Each arm of a wafer robot is driven by a small servo motor through a toothed belt. This is the pulley on the motor's shaft.

- Datum: the motor's mounting face. The shaft is 8 mm in diameter and ends 25 mm above it, with a flat 0.5 mm deep from 5 mm up.
- Belt: 5 mm pitch, HTD 5M profile, 9 mm wide, running 15 to 24 mm above the datum. Its back stands 1.7 mm over the tooth tips.
- Ratio: 16 teeth here to 24 on the driven pulley, whose only flange is above the belt.
- Torque 0.65 N m at peak, speed 3,000 rpm, both directions.
- The motor goes in from below with its pulley fitted, through a slot 30 mm wide.
- 600 a year, in a clean room.

Sixteen teeth give a pitch diameter of 25.5 mm, so the peak torque pulls the belt with 0.65 / 0.0127 = 51 N. That is light work for 6061-T6. Hub, bore and tooth blank are turned from bar, and the grooves are milled.

The toothed part is 11 mm wide, 1 mm more than the belt on each side, and ends flush with the shaft. Below it a hub of 28 mm, 6 mm long, doubles as the lower flange. It rises 1.8 mm above the tooth tips, just past the belt's back, and still passes the 30 mm slot. No upper flange is needed, as the driven pulley has it.

An M3 set screw in the hub bears on the shaft's flat, 11 mm above the motor's face.

The part in build123d (millimetres):

```python
"""Arm motor pulley; z = 0, where hub and teeth meet, lies 14 above the motor's mounting face."""

import math
from collections import namedtuple
from functools import cache
from build123d import *

Key = namedtuple("Key", "width length shaft_depth hub_depth")
KEYS = {10: Key(3, 16, 1.8, 1.4), 14: Key(5, 18, 3, 2.3)}
PITCH = 5
PITCH_LINE = 0.57
GROOVE_R, GROOVE_DEPTH, GROOVE_FLANK, TOOTH_TIP_R = 1.55, 2.15, 6, 0.5  # the HTD 5M groove: round root, flaring flanks, round tips
TEETH_W, PULLEY_HUB, PULLEY_RIM = 11, 6, 2
Motor = namedtuple("Motor", "frame length flange_t pilot circle bolt shaft shaft_l tapped outlet", defaults=[False, 0])
ARM_MOTOR = Motor(40, 95, 5, 30, 46, 4, 8, 25, tapped=True)
ARM_TEETH = (16, 24)
UP = (0, 0, 1)
ON_FACE = (Align.CENTER, Align.CENTER, Align.MIN)
IN_FACE = (Align.CENTER, Align.CENTER, Align.MAX)
CUT = Mode.SUBTRACT


def polar(r, angle, at=(0, 0)):
    return at[0] + r * math.cos(math.radians(angle)), at[1] + r * math.sin(math.radians(angle))


def facing(at, way):
    """A place on a face, with z pointing out of it."""
    return Plane(at, z_dir=way).location


def drill(places, d, depth):
    """Holes into the face at each place; a tapped one has its thread's size."""
    with Locations(*places):
        Cylinder(d / 2, depth, align=IN_FACE, mode=CUT)


def disc(d, z0, z1, at=(0, 0), mode=Mode.ADD):
    with Locations((*at, z0)):
        Cylinder(d / 2, z1 - z0, align=ON_FACE, mode=mode)


def block(xs, ys, zs, mode=Mode.ADD):
    with Locations((sum(xs) / 2, sum(ys) / 2, sum(zs) / 2)):
        Box(*(abs(b - a) for a, b in (xs, ys, zs)), mode=mode)


def prism(sketch, z0, z1, mode=Mode.ADD):
    extrude(Pos(0, 0, z0) * sketch, z1 - z0, dir=UP, mode=mode)


def turned(*steps, z=0, mode=Mode.ADD):
    """A round body from z upward; each step is (diameter, height at which it ends)."""
    points = [(0, z)]
    for d, top in steps:
        points += [(d / 2, points[-1][1]), (d / 2, top)]
    with BuildSketch(Plane.XZ) as half:
        Polygon(*points, (0, points[-1][1]), align=None)
    revolve(half.sketch, Axis.Z, mode=mode)


def wraps(wheels):
    """For a taut line run anticlockwise round wheels (x, y, r): each wheel's angle of arrival and its wrap."""
    pairs = zip(wheels, wheels[1:] + wheels[:1])
    leave = [math.degrees(math.atan2(b[1] - a[1], b[0] - a[0]) - math.acos((a[2] - b[2]) / math.dist(a[:2], b[:2]))) for a, b in pairs]
    return [(leave[k - 1], (leave[k] - leave[k - 1]) % 360) for k in range(len(wheels))]


def arcs(wheels):
    return [[polar(r, start + wrap * f, (x, y)) for f in (0, 0.5, 1)] for (x, y, r), (start, wrap) in zip(wheels, wraps(wheels))]


def loop(wheels, grow=0):
    """The outline drawn taut round the wheels."""
    bends = arcs([(x, y, r + grow) for x, y, r in wheels])
    with BuildSketch() as s:
        with BuildLine():
            for k, bend in enumerate(bends):
                Line(bends[k - 1][2], bend[0])
                ThreePointArc(*bend)
        make_face()
    return s.sketch


def tip_r(teeth):
    return teeth * PITCH / math.tau - PITCH_LINE


@cache
def toothed(teeth):
    """The first groove lies on +x."""
    groove = loop([(0, 0, GROOVE_R), (GROOVE_DEPTH, 0, GROOVE_R + GROOVE_DEPTH * math.sin(math.radians(GROOVE_FLANK)))])
    with BuildSketch() as s:
        Circle(tip_r(teeth))
        with PolarLocations(tip_r(teeth) - GROOVE_DEPTH + GROOVE_R, teeth):
            add(groove, mode=CUT)
        fillet([v for v in s.vertices() if math.hypot(v.X, v.Y) > tip_r(teeth) - 0.01], TOOTH_TIP_R)
    return s.sketch


def hub_d(teeth):
    return round(2 * (tip_r(teeth) + PULLEY_RIM))


def set_screw_z(hub):
    return -min(hub, PULLEY_HUB) / 2


def pulley(teeth, bore, hub=PULLEY_HUB, set_screw=True, lip=None):
    """Teeth above z = 0 and the hub below; the hub is the belt's flange, and its set screw bears on a key or a flat."""
    steps = [(bore, TEETH_W - lip[1]), (lip[0], TEETH_W)] if lip else [(bore, TEETH_W)]
    with BuildPart() as p:
        disc(hub_d(teeth), -hub, 0)
        prism(toothed(teeth), 0, TEETH_W)
        turned(*steps, z=-hub, mode=CUT)
        if key := KEYS.get(bore):
            block((0, bore / 2 + key.hub_depth), (-key.width / 2, key.width / 2), (-hub, TEETH_W), CUT)
        if set_screw:
            drill([facing((hub_d(teeth) / 2, 0, set_screw_z(hub)), (1, 0, 0))], 3, hub_d(teeth) / 2)
    return p.part


@cache
def make_arm_motor_pulley():
    return pulley(ARM_TEETH[0], ARM_MOTOR.shaft)


result = make_arm_motor_pulley()
```
